The spool shaft of a boat reel needs a bearing at its plain end that also sets the end play, by hand, from outside.

Datum: the inner end of a brass sleeve fixed in the side cover, z outward. The sleeve is tapped M8 x 0.75 right through, from z 0 to 8.4, and has a 14 mm flange at its outer end. The shaft's journal is 2.95 mm in diameter and enters from z 0. Its end should come to rest near z 6, with 0.1 mm of end play. A wave washer, 8 x 14 mm, sits on the flange and works at 0.6 mm height; its 25 N must keep the setting from drifting.

The journal presses sideways with up to 82 N and turns by hand-winding or in fast free runs. Grease, salt spray. 20,000 a year.

Bearing and adjuster can be one turned piece. I make it in phosphor bronze, which runs well against a steel journal and stands salt; the outside gets a thin nickel plating.

A blind bore, 3.0 mm wide and 6 mm deep, takes the journal with 0.05 mm of play, and its floor takes the end thrust. Over about 5.3 mm of contact, 82 N gives 82 / (2.95 × 5.3) = 5 MPa, which is low for greased bronze.

The M8 x 0.75 shank is 9 mm long: the sleeve's 8.4 mm plus the washer's 0.6 mm. Its inner end is then level with the sleeve when the washer is at working height. A 1.2 mm relief, 7 mm across, lets the thread run out under the head.

The head is 14 mm across, to cover the washer, and 3 mm thick, and is knurled for the fingers. With this fine pitch, 0.1 mm of end play is about an eighth of a turn.

The model, in CadQuery:

```python
"""Bearing cap. M8 x 0.75; it sets the spool's end play. The head's knurl is left plain."""

import cadquery as cq

TAIL_BORE = 3
CAP_THREAD = 8
CAP_D = 14
CAP_H = 3
CAP_BORE = 6
CAP_GAP = 0.6
INSERT_L = 8.4
CAP_SHANK = INSERT_L + CAP_GAP
BEARING_CAP = [(CAP_THREAD / 2 - 0.4, 0), (CAP_THREAD / 2, 0.4), (CAP_THREAD / 2, CAP_SHANK), (CAP_D / 2, CAP_SHANK), (CAP_D / 2, CAP_SHANK + CAP_H - 0.4),
               (CAP_D / 2 - 0.4, CAP_SHANK + CAP_H), (0, CAP_SHANK + CAP_H)]
RELIEF = 1.2

relief = (
    cq.Workplane("XY", origin=(0, 0, CAP_SHANK - RELIEF))
    .circle((CAP_THREAD + 1) / 2)
    .circle((CAP_THREAD - 1) / 2)
    .extrude(RELIEF)
)

cap = (
    cq.Workplane("XZ")
    .polyline(BEARING_CAP + [(0, CAP_BORE), (TAIL_BORE / 2, CAP_BORE), (TAIL_BORE / 2, 0)])
    .close()
    .revolve(360, (0, 0, 0), (0, 1, 0))
    .cut(relief)
)

result = cap
```
